We balance a glazing robot with 25 equal weights in a box at its tail, 3,750 a year. Together they must come to at least 425 kg, and one person has to lift each in and out, so keep them under 25 kg.

The datum is the box's rim, at mid-width. The side walls are 12 mm thick with inner faces at ±228 mm, and their top edges can carry the weights. The floor is 318 mm below the rim. The box is 314 mm long inside, front to back. A steering housing stands in its front end: 51 mm wide where it enters the box, 8 mm deep, its top 285 mm below the rim. An M12 rod runs the length of the box, 45 mm above the rim, to clamp the stack. Don't go more than 180 mm above the rim. Expect rain and rubbing.

Only mass counts here, so plain S235 plate does it. The box allows 314 / 25 = 12.6 mm each, which gives 12 mm plate with room for plates that are rolled thick. Laser cutting makes the whole shape in one pass.

Below the rim the plate is 452 mm wide, 2 mm clear of each wall, and tapers slightly at its foot to find its way in. Above the rim it widens to 480 mm and hangs on the walls by two shoulders, 8 mm off the floor. It rises 161 mm above the rim. With about 0.199 m² of area it weighs 18.8 kg, 470 kg for the set.

A 110 × 30 mm slot near the top takes a hand. The rod passes through a 14 mm hole. Only the front plate meets the steering housing, but all have the 70 mm notch, so any plate fits any place. Zinc plating suits plates that rub together.

CAD program (FreeCAD, mm):

```python
"""Counterweight. Heights (y) are from the ground: the box's rim, the brief's datum, is at y = BOX_TOP."""

import math
import FreeCAD as App
import Part
from FreeCAD import Vector

PLATE = 12
HALF_WIDTH = 240
SILL_IN = HALF_WIDTH - PLATE
BOX_TOP = 615
DECK_Z = 277
DECK_THICK = 20
DECK_TOP = DECK_Z + DECK_THICK
WEIGHT_TOP = 776
LOCK_Z = 660
LOCK_M = 12
WEIGHT_FOOT = DECK_TOP + 8  # the plates hang on the box's rim and fill it
HOUSING_Z = 200
HOUSING_HIGH = 130


def belt(*corners):
    """The face inside a line drawn anticlockwise round corners (x, y, r): a lobe, a hollow if r < 0, a sharp corner without r."""
    corners = [(Vector(c[0], c[1], 0), c[2] if len(c) > 2 else 0) for c in corners]
    following = corners[1:] + corners[:1]
    runs = []
    for (a, ra), (b, rb) in zip(corners, following):
        turn = App.Rotation(Vector(0, 0, 1), -math.degrees(math.acos((ra - rb) / (b - a).Length)))
        out = turn.multVec((b - a).normalize())
        runs.append((a + out * ra, b + out * rb))
    edges = []
    for (a, b), (c, d), (centre, r) in zip(runs, runs[1:] + runs[:1], following):
        edges.append(Part.LineSegment(a, b).toShape())
        if (c - b).Length > 1e-6:
            middle = ((b - a).normalize() - (d - c).normalize()).normalize()
            edges.append(Part.Arc(b, centre + middle * abs(r), c).toShape())
    return Part.Face(Part.Wire(edges))


def mirrored(*half):
    """Corners up the right half of an outline, and down the left."""
    return [*half, *((-c[0], *c[1:]) for c in reversed(half))]


up = Vector(0, 0, PLATE)
plate = belt(*mirrored((SILL_IN - 15, WEIGHT_FOOT + 10, 10), (SILL_IN - 2, BOX_TOP), (HALF_WIDTH, BOX_TOP), (HALF_WIDTH - 6, BOX_TOP + 12, 6),
                       (140, WEIGHT_TOP - 40, 40))).extrude(up)
housing = belt(*mirrored((35, HOUSING_Z), (25, HOUSING_Z + HOUSING_HIGH, 10))).extrude(up)
lock = Part.makeCylinder((LOCK_M + 2) / 2, PLATE, Vector(0, LOCK_Z, 0))
grip = belt(*mirrored((40, WEIGHT_TOP - 45, 15))).extrude(up)

result = plate.cut([housing, lock, grip])
Part.show(result)
```
